Oil that closes a rescue spreader has to pass from the fixed valve body into the hollow piston rod, which moves. This part bridges the gap.

Datum: the valve body's floor, on the cylinder axis. Behind it lie a 10 mm bore 6.5 mm deep, then an M8x1 thread to 15 mm. Cross drillings of 4 mm, centred 13.5 mm behind the floor, bring the oil and must stay at least half open. Ahead of the floor, the piston carries a seal for a 10 mm shaft. The seal's front edge travels between 19.5 and 94 mm. The rod's cavity is 27 mm wide and never ends nearer than 133 mm.

Pressure reaches 78 MPa, sometimes inside with the outside drained, sometimes the reverse. It can only be fitted from the front. 400 a year.

The tube stands 98.5 mm out of the floor, so 4.5 mm still projects through the seal at the end of its travel. The outside is ground to 9.96 mm, since the piston's seal runs along it.

An M8x1 stud, 6.5 mm long, holds it. The stud ends 13 mm deep and leaves 2.5 mm of the 4 mm cross drillings open. The front of the 4 mm bore is a 4 mm hexagon, 5 mm deep, so a key turns the tube without touching the running surface.

In the 10 mm socket a groove with a 7.6 mm root takes an O-ring of 1.5 mm cord. It is 4.15 mm wide, for a back-up ring on both sides, because pressure comes from either.

With 78 MPa outside and none inside, the bore sees about 190 MPa, and 216 MPa under the groove. 42CrMo4 bears that without hardening. A 0.7 mm chamfer leads the tube into the piston's seal.

The model, in OpenSCAD:

```openscad
// Feed tube, along X from its front end; the valve body's floor is at x = 98.5, and +X runs on into the valve body.

$fn = 96;

PLAY = 0.04;
TUBE_D = 10;
TUBE_BORE = 4;
FEED_L = 105;
FEED_STUD = 6.5;
SOCKET_SEAL = 5.2;
CHAMFER = 0.7;
GLANDS = [[1.5, 1.2, 2.15, 3.15, 4.15], [2, 1.55, 3, 4.15], [3, 2.35, 4.15, 6]];  // O-ring cord, groove depth; width with no, one and two back-up rings
eps = 0.01;

module along_x(start) {
    translate([start, 0, 0]) rotate([90, 0, 90]) children();
}

// A plain diameter along X.
module shaft(d, start, end) {
    along_x(start) cylinder(d = d, h = end - start);
}

module groove(root, start, width, top = 200) {
    along_x(start) difference() {
        cylinder(d = top, h = width);
        translate([0, 0, -1]) cylinder(d = root, h = width + 2);
    }
}

// An O-ring's groove in a shaft that enters a bore of d.
module seal_groove(d, start, cord, backups = 0) {
    gland = [for (g = GLANDS) if (g[0] == cord) g][0];
    groove(d - 2 * gland[1], start, gland[2 + backups]);
}

module hex_socket(across, start, depth) {
    along_x(start - eps) cylinder(d = 2 * across / sqrt(3), h = depth + eps, $fn = 6);
}

module stud() {
    difference() {
        hull() {
            shaft(8, FEED_L - eps, FEED_L + FEED_STUD - CHAMFER);
            shaft(8 - 2 * CHAMFER, FEED_L - eps, FEED_L + FEED_STUD);
        }
        groove(6.6, FEED_L - 2 * eps, 1.6 + 2 * eps);
    }
}

module tube() {
    difference() {
        union() {
            hull() {
                shaft(TUBE_D - PLAY - 2 * CHAMFER, 0, FEED_L);
                shaft(TUBE_D - PLAY, CHAMFER, FEED_L);
            }
            stud();
        }
        seal_groove(TUBE_D, FEED_L - SOCKET_SEAL, 1.5, backups = 2);
        // Turned by half a facet, so that no corner of the bore lies on a flat of the socket.
        rotate([180 / $fn, 0, 0]) shaft(TUBE_BORE, -eps, FEED_L + FEED_STUD + eps);
        hex_socket(TUBE_BORE, 0, 5);
    }
}

tube();
```
